- Closes the top of an RF matching box and must make electrical contact with it.
- Datum: middle of the box's lower rear edge; x across, y forward, z up.
- Box: open aluminium tray, 212 wide, 296 long and 73 high outside. M3 nuts sit in both side walls at y = 70 and 256, z = 66.
- A live copper strap, 20 wide, centred on x = -62, rises behind the box at y = -14. It carries up to 14 A at 13.56 MHz.
- A vacuum chamber lies above, its floor at z = 98. Its legs stand at x = ±119.5.
- No load but its own weight. Warm, dry air.
- It comes off for service.
- 150 a year.

Sheet aluminium, 1.5 mm thick, gives a stiff, well-conducting cover from one laser-cut blank and two folds. It stays bare, because an anodised skin would break the contact with the tray.

The lid is a shallow channel, 215 mm wide outside, so its lips lie directly on the tray's 212 mm sides. The lips are 17 mm deep and reach 7 mm below the screw line. Four M3 screws through 3.4 mm holes pull them against the walls. The top face is at z = 76, far below the chamber, and the lips clear its legs.

At the rear edge, over the live strap, a notch 40 mm wide and 10 mm deep sets the grounded edge back. Straight ahead of the strap the gap grows from about 14 to 24 mm. The nearest metal is then the two corners of the notch's mouth, 10 mm to the side and 14 mm ahead, so the least gap is about 17 mm. The notch's inner corners are rounded at 4 mm.

CAD program (build123d, mm):

```python
"""Match lid."""

import math
from build123d import *

SHEET = 1.2  # only the default in folded(); the lid is MATCH_T thick, and bent at an inside radius of its thickness
CLEAR = {2.5: 2.9, 3: 3.4, 3.5: 3.9, 4: 4.5, 5: 5.5, 6: 6.6}
BAR_X = 62
MATCH_T, MATCH_W, MATCH_D, MATCH_H = 1.5, 212, 296, 73
LID_SCREWS = [(y, MATCH_H - 7) for y in (70, MATCH_D - 40)]
PX = (1, 0, 0)
PY = (0, 1, 0)
PZ = (0, 0, 1)
CUT = Mode.SUBTRACT
ORIGIN = [(0, 0)]


def circles(d, spots=ORIGIN):
    with BuildSketch(mode=Mode.PRIVATE) as sketch:
        with Locations(*spots):
            Circle(d / 2)
    return sketch.sketch


def oblong(w, h, r=0, spots=ORIGIN):
    with BuildSketch(mode=Mode.PRIVATE) as sketch:
        with Locations(*spots):
            RectangleRounded(w, h, r) if r else Rectangle(w, h)
    return sketch.sketch


def outline(*corners):
    """A polygon; a third number rounds that corner."""
    points = [c[:2] for c in corners]
    if sum(a[0] * b[1] - a[1] * b[0] for a, b in zip(points, points[1:] + points[:1])) < 0:
        points.reverse()
    with BuildSketch(mode=Mode.PRIVATE) as sketch:
        Polygon(*points, align=None)
        for u, v, radius in (c for c in corners if len(c) == 3):
            fillet(sketch.vertices().sort_by_distance((u, v, 0))[0], radius)
    return sketch.sketch


def folded(*path, t=SHEET, r=None):
    """Section of bent sheet. The path runs along the face that is outside at the first bend."""
    r = r or t
    points = [Vector(p) for p in path]
    ways = [(b - a).normalized() for a, b in zip(points, points[1:])]
    side = math.copysign(1, ways[0].cross(ways[1]).Z)
    normals = [Vector(-w.Y, w.X) * side for w in ways]
    near, far = [path[0]], [tuple(points[0] + normals[0] * t)[:2]]
    for k in range(1, len(points) - 1):
        outside = ways[k - 1].cross(ways[k]).Z * side > 0
        across = points[k] + (normals[k - 1] + normals[k]) * (t / (1 + normals[k - 1].dot(normals[k])))
        near.append((*path[k], r + t * outside))
        far.append((across.X, across.Y, r + t * (not outside)))
    return outline(*near, path[-1], tuple(points[-1] + normals[-1] * t)[:2], *far[::-1])


def prism(axis, a, b, sketch, mode=Mode.ADD):
    """Extrudes a sketch from a to b along an axis. It is drawn in y, z for X, in x, z for Y and in x, y for Z."""
    plane, way = {"X": (Plane.YZ.offset(min(a, b)), PX), "Y": (Plane.XZ.offset(-min(a, b)), PY), "Z": (Plane.XY.offset(min(a, b)), PZ)}[axis]
    extrude(plane * sketch, abs(b - a), dir=way, mode=mode)


def holes(axis, a, b, d, spots=ORIGIN):
    prism(axis, a, b, circles(d, spots), CUT)


half, top = MATCH_W / 2 + MATCH_T, MATCH_H + 2 * MATCH_T
with BuildPart() as lid:
    prism("Y", 0, MATCH_D, folded((-half, top - 17), (-half, top), (half, top), (half, top - 17), t=MATCH_T))
    prism("Z", top - MATCH_T, top, oblong(40, 20, 4, [(-BAR_X, 0)]), CUT)
    holes("X", -half, half, CLEAR[3], LID_SCREWS)

result = lid.part
```
